A 6 kg battery, 181 mm long, 77 mm wide and 167 mm high, stands on the steel base plate of a mobile robot and must not slide when the robot brakes or is knocked, say with 60 N. It is lifted straight up for replacement. From the battery's centre, x along its length and y to the rear, the plate has M5 threads at (±102, 16). Two posts of 12 mm for a hold-down stand on this part at (±98, -9), with M5 screws that come up through it from below. The room is tight: a mast foot begins 42 mm ahead of the centre, and castors need circles of 72 mm radius about (±110, 109). One for each robot, 150 a year.

Sliding lengthwise is stopped by the two posts, which leave 1.5 mm at each end of the battery. So the tray only needs to guide the long sides. It is a channel of 1.52 mm steel with two lips 20 mm high, laser cut, folded twice and zinc plated. Between the lips are 78.6 mm, or 0.8 mm of play on each side, so the battery lifts out freely.

The channel's outside lies 41 mm from the centre, just clear of the mast foot. The lips are 150 mm long and not the battery's full length, because at full length they would enter the castors' circles. At each end the floor runs on as a narrower ear, 56 mm wide, out to 112 mm. It has 5.5 mm holes for the screw and the post, so the posts clamp the tray down as well.

CAD program (CadQuery, mm):

```python
"""Battery tray. A channel along y, with an ear at each end.

The solid has y along the battery's length and x to the rear; TRAY_HOLES swaps the x and y of screws and posts to suit."""

import cadquery as cq

CLEAR = {3: 3.4, 4: 4.5, 5: 5.5, 10: 10.5}  # clearance holes, ISO 273
THIN_T = 1.52
BATTERY = (181, 77, 167)
BATTERY_Y = 61
TRAY_LIP = 20
TRAY_EAR = (112, 56)
TRAY_SCREW = (102, 16)
STRAP_X = 98
STRAP_Y = -9
BATTERY_PLAY = 0.8


def both_sides(points):
    """The points on the left, then their mirror images."""
    return [(way * x, y) for way in (1, -1) for x, y in points]


STRAP_SCREWS, TRAY_SCREWS = both_sides([(STRAP_X, BATTERY_Y + STRAP_Y)]), both_sides([(TRAY_SCREW[0], BATTERY_Y + TRAY_SCREW[1])])


def trough(wide, long, high, radius):
    """A block along Y, standing on z = 0, with its two long bottom edges rounded."""
    return (
        cq.Workplane("XY")
        .box(wide, long, high, centered=(True, True, False))
        .edges("|Y and <Z")
        .fillet(radius)
    )


TRAY_SIDE, TRAY_L = BATTERY[1] / 2 + BATTERY_PLAY + THIN_T / 2, 150
TRAY_HOLES = [(y - BATTERY_Y, x) for x, y in STRAP_SCREWS + TRAY_SCREWS]

# every bend has an inner radius of one thickness
strip = trough(2 * TRAY_SIDE + THIN_T, TRAY_L, TRAY_LIP, 2 * THIN_T).cut(
    trough(2 * TRAY_SIDE - THIN_T, TRAY_L, TRAY_LIP, THIN_T).translate((0, 0, THIN_T))
)
ears = (
    cq.Workplane("XY")
    .box(TRAY_EAR[1], 2 * TRAY_EAR[0], THIN_T, centered=(True, True, False))
    .edges("|Z")
    .fillet(4)
    .faces(">Z")
    .workplane(origin=(0, 0, 0))
    .pushPoints(TRAY_HOLES)
    .hole(CLEAR[5])
)

result = strip.union(ears)
```
